- Job: closes the right side of a machine cabinet and carries its mains, air and signal connections.
- Datum: y from the cabinet's front plane, z from the floor.
- Frame behind it: a steel tube along each of the four edges, with six M4 threads at (43.7, 415), (728, 415), and y 209.9 and 561.9 at both z 102 and z 745.
- Room: y 23 to 750, z 80 to 765, where the covers above begin.
- Cable gland M16 at (243, 145); air union M16 at (690, 172). Both have lock nuts.
- Snap-in blanking plug for a 12.7 mm hole at (251, 500).
- 14-pin socket at (685, 700): body 23.8 mm, four M3 screws at ±14.3 mm. The panel must hold their threads.
- Protective earth: the panel has its own wire, on an M4 stud on the inner face at (100, 300).
- Loads: plugging and leaning. Indoors. 200 a year.

The frame carries the machine, so this is only a skin. DC01 sheet of 1.5 mm, held at six points, is backed by the frame along all four edges and needs no folds. It is laser cut flat and powder coated white.

It runs from y 23.7 to 750 and from z 80 to 764. The last 1 mm keeps it clear of the covers above. The corners have a 2 mm radius.

Every opening is cut with the outline, so it costs no extra operation. The frame screws get 4.5 mm holes, the gland and the air union 16.3 mm, and the plug 12.7 mm.

The 14-pin socket passes through a 27 mm hole. Sheet this thin holds only three turns of M3, too few for a socket that is plugged often. Four 4.2 mm holes therefore take pressed-in clinch nuts.

The mains cord passes through this panel, and paint insulates, so the frame screws can't be trusted to earth it. A bought M4 earth stud is welded to the inner face at (100, 300) before coating, and masked. It needs no hole, and the program shows the sheet without it.

CAD program (build123d, mm):

```python
"""Right panel, drawn flat: x here is the brief's y, y is its z, and the outer face lies on z = 0."""

from build123d import *

UP = (0, 0, 1)
BOTH = (-1, 1)
HANGS = (Align.CENTER, Align.CENTER, Align.MAX)
CLEAR = {3: 3.4, 4: 4.5, 5: 5.5, 6: 6.6, 8: 9, 10: 11, 16: 17.5}
DEPTH = 750
SKIN = 1.5
PAN_Z, PAN_T = 80, 2  # floor clearance
DECK_Z = 765
TUBE = 40
FRAME_FRONT = 23.7
FRAME_REAR = DEPTH - SKIN
FRAME_Z = PAN_Z + PAN_T
RIVET_HEAD = 0.5
POST_YS = (FRAME_FRONT + TUBE / 2, FRAME_REAR - RIVET_HEAD - TUBE / 2)
FRAME_MID = sum(POST_YS) / 2
TUBE_ZS = (FRAME_Z + TUBE / 2, DECK_Z - TUBE / 2)
SIDE_SCREW_Y, SIDE_SCREW_Z = 176, 415
MAINS_AT, AIR_AT, SMEMA_AT, PLUG_AT = (243, 145), (690, 172), (685, 700), (251, 500)  # y, z on the side panel
BULKHEAD_HOLE, SNAP_HOLE = 16.3, 12.7  # M16 gland and union; snap-in plug
SMEMA_HOLE = 27
SMEMA_SCREWS = [(x * 14.3, y * 14.3) for x in BOTH for y in BOTH]
CLINCH = {3: (4.2, 6.3, 1.5), 4: (5.4, 7.9, 2)}  # hole, body, height


def block(xs, ys, zs, mode=Mode.ADD):
    """A box between two values on each axis."""
    with Locations(tuple(sum(ends) / 2 for ends in (xs, ys, zs))):
        Box(*(abs(b - a) for a, b in (xs, ys, zs)), mode=mode)


def mouths(points, out):
    return Locations(*[Plane(p, z_dir=out) for p in points])


def drilled(points, out, d, depth):
    """Holes from points on a face that looks toward out."""
    with mouths(points, out):
        Cylinder(d / 2, depth, align=HANGS, mode=Mode.SUBTRACT)


def side_screws():
    """y, z of the screws of a side panel."""
    return [(y, SIDE_SCREW_Z) for y in POST_YS] + [(FRAME_MID + s * SIDE_SCREW_Y, z) for s in BOTH for z in TUBE_ZS]


def smema_screws():
    return [(SMEMA_AT[0] + y, SMEMA_AT[1] + z) for y, z in SMEMA_SCREWS]


def make_left_panel():
    with BuildPart() as panel:
        block((FRAME_FRONT, DEPTH), (PAN_Z, DECK_Z - 1), (-SKIN, 0))
        fillet(panel.edges().filter_by(Axis.Z), 2)
        drilled(side_screws(), UP, CLEAR[4], SKIN)
        drilled([SMEMA_AT], UP, SMEMA_HOLE, SKIN)
        drilled(smema_screws(), UP, CLINCH[3][0], SKIN)
    return panel.part


with BuildPart() as panel:
    add(make_left_panel())
    drilled([MAINS_AT, AIR_AT], UP, BULKHEAD_HOLE, SKIN)
    drilled([PLUG_AT], UP, SNAP_HOLE, SKIN)

result = panel.part
```
